This gear turns a welding robot's tool flange, and the torch cable runs through its middle. Peak torque is 28 N m, top speed 107 rev/min. The gear room is greased, and the cable's side must stay clean.

All positions are forward from the wrist's bend axis.

- Pinion: module 0.8, 18 teeth, 59.5 to 68.3, axis 44 mm off.
- Housing round the teeth: 77.2 mm bore from 59 to 69.
- Rear lip seal: for a 50 mm shaft, 55 to 59.
- Crossed roller bearing, 60 × 90 × 13 mm: 69 to 82.
- Tool flange: bears on the bearing's inner ring at 82, and has a recess of 60.03 mm down to 85. Six M3 screws come through it on a 53 mm circle, at 15° and every 60° on, and reach to 78. A 3 mm dowel sits at 45°.

Leave at least 40 mm clear for the cable. Yearly need: 400.

A 44 mm centre distance and an 18-tooth pinion leave 92 teeth, 75.2 mm over the tips and 1 mm clear of the housing. They are 8 mm wide. At 28 N m the tooth force is 28/0.0368 = 761 N, about 270 MPa at the root. That calls for 16MnCr5, hobbed and case-hardened.

Gear, bearing journal and seal land are one piece, so no joint takes up room round the 45 mm cable bore. A 69 mm shoulder backs the bearing's inner ring. The 60 mm journal runs through the bearing into the flange's recess and centres the flange as well.

The journal stops at 84.8 mm, 0.2 mm short of the recess floor, so the six screws clamp the bearing ring and leave no play. Their M3 threads sit in a 7.5 mm wall, with 2 mm of steel outside them, and are kept out of the hardening. Behind the teeth, the 50 mm land for the lip is ground, like the journal. Its end is a smooth cone at 30° to the axis, from 48.3 mm across at 55.5 to 50 mm at 57. A plain 0.4 mm chamfer, 49.2 mm across, can catch and cut the lip as the gear is pushed into the seal, and grease would then reach the cable. The gear goes in with its bearing on, which enters its seat first and keeps the cone central to the lip. The lip, on the seal's grease side, runs on the ground land ahead of the cone.

The part in CadQuery (millimetres):

```python
"""Output gear."""

import math
import cadquery as cq

NIP = 0.2  # left under a cap, so that its screws clamp the bearing's ring
EDGE = 0.4
DRILL_POINT = 140

# J6 wheel
MODULE, TEETH = 0.8, 92
GEAR_LOW, GEAR_HIGH = 60, 68
BACKLASH = 0.01
PITCH_RADIUS = MODULE * TEETH / 2
TIP_RADIUS = MODULE * (TEETH + 2) / 2

FLANGE_BEARING = (60, 90, 13)
FLANGE_BEARING_AT = 69
WHEEL_SEAL = (50, 58, 4)
TOOL_BORE = 45
WHEEL_SEAL_AT = 55
SEAL_LEAD = (48.3, 57)  # diameter at the gear's end, and where the land begins: a smooth cone that takes it into the lip without cutting it

FLANGE_BACK = FLANGE_BEARING_AT + FLANGE_BEARING[2]
WHEEL_END = FLANGE_BACK + 3
FLANGE_PCD = 53


def sin(angle):
    return math.sin(math.radians(angle))


def cos(angle):
    return math.cos(math.radians(angle))


def tooth_half_angle(radius, module, teeth, backlash):
    """Half the angle that an involute tooth of 20 degrees fills at a radius."""
    def involute(r):
        a = math.acos(min(module * teeth / 2 * cos(20) / r, 1))
        return math.tan(a) - a
    thickness = module * math.pi / 2 - backlash
    return math.degrees(thickness / (module * teeth) + involute(module * teeth / 2) - involute(radius))


def tooth_gaps():
    """The gaps between the teeth, with a tooth on X."""
    root, outer = PITCH_RADIUS - 1.25 * MODULE, TIP_RADIUS + 0.05
    start = max(PITCH_RADIUS * cos(20), root + 0.2 * MODULE)
    flank = [(r, 180 / TEETH - tooth_half_angle(r, MODULE, TEETH, BACKLASH)) for r in (start, (start + outer) / 2, outer)]
    left, right = ([(r * cos(a), side * r * sin(a)) for r, a in [(root, 0.8 * flank[0][1]), *flank]] for side in (1, -1))
    gap = (
        cq.Workplane("XY", origin=(0, 0, GEAR_LOW))
        .moveTo(*left[1])
        .lineTo(*left[0])
        .lineTo(*right[0])
        .lineTo(*right[1])
        .threePointArc(right[2], right[3])
        .lineTo(outer + 1, 0)
        .lineTo(*left[3])
        .threePointArc(left[2], left[1])
        .close()
        .extrude(GEAR_HIGH - GEAR_LOW)
        .val()
    )
    return cq.Compound.makeCompound(
        [gap.moved(cq.Location((0, 0, 0), (0, 0, 1), 360 * (k + 0.5) / TEETH)) for k in range(TEETH)]
    )


# Turned blank, its square outer edges broken
bottom, top = WHEEL_SEAL_AT + 0.5, WHEEL_END - NIP
bore, seal, shoulder, seat = TOOL_BORE / 2, WHEEL_SEAL[0] / 2, 69 / 2, FLANGE_BEARING[0] / 2
gear = (
    cq.Workplane("XZ")
    .polyline([
        (bore + EDGE, bottom),
        (SEAL_LEAD[0] / 2, bottom),
        (seal, SEAL_LEAD[1]),
        (seal, GEAR_LOW),
        (TIP_RADIUS - EDGE, GEAR_LOW),
        (TIP_RADIUS, GEAR_LOW + EDGE),
        (TIP_RADIUS, GEAR_HIGH - EDGE),
        (TIP_RADIUS - EDGE, GEAR_HIGH),
        (shoulder, GEAR_HIGH),
        (shoulder, FLANGE_BEARING_AT - EDGE),
        (shoulder - EDGE, FLANGE_BEARING_AT),
        (seat, FLANGE_BEARING_AT),
        (seat, top - EDGE),
        (seat - EDGE, top),
        (bore + EDGE, top),
        (bore, top - EDGE),
        (bore, bottom + EDGE),
    ])
    .close()
    .revolve(360, (0, 0, 0), (0, 1, 0))
)

# Tapped holes for the M3 x 20 flange screws, with the tapping drill's run-out
size, length, grip, pitch = 3, 20, 13, 0.5
core = 2.5 / 2
thread_end, drill_end = length + 2 * pitch, length + 4 * pitch
point = core * cos(DRILL_POINT / 2) / sin(DRILL_POINT / 2)
tapped_hole = (
    cq.Workplane("XZ", origin=(FLANGE_PCD / 2, 0, WHEEL_END + grip))
    .polyline([
        (0, -drill_end - point),
        (core, -drill_end),
        (core, -thread_end),
        (size / 2, -thread_end),
        (size / 2, -grip),
        (0, -grip),
    ])
    .close()
    .revolve(360, (0, 0, 0), (0, 1, 0))
)
for angle in range(15, 360, 60):
    gear = gear.cut(tapped_hole.rotate((0, 0, 0), (0, 0, 1), angle))

# Reamed hole for the 3 x 8 flange dowel
dowel_depth = 8 / 2 + 1
gear = gear.cut(
    cq.Workplane("XY", origin=(0, 0, WHEEL_END - dowel_depth))
    .center(FLANGE_PCD / 2 * cos(45), FLANGE_PCD / 2 * sin(45))
    .circle(3 / 2)
    .extrude(dowel_depth + 1)
)

gear = gear.cut(tooth_gaps())

result = gear
```
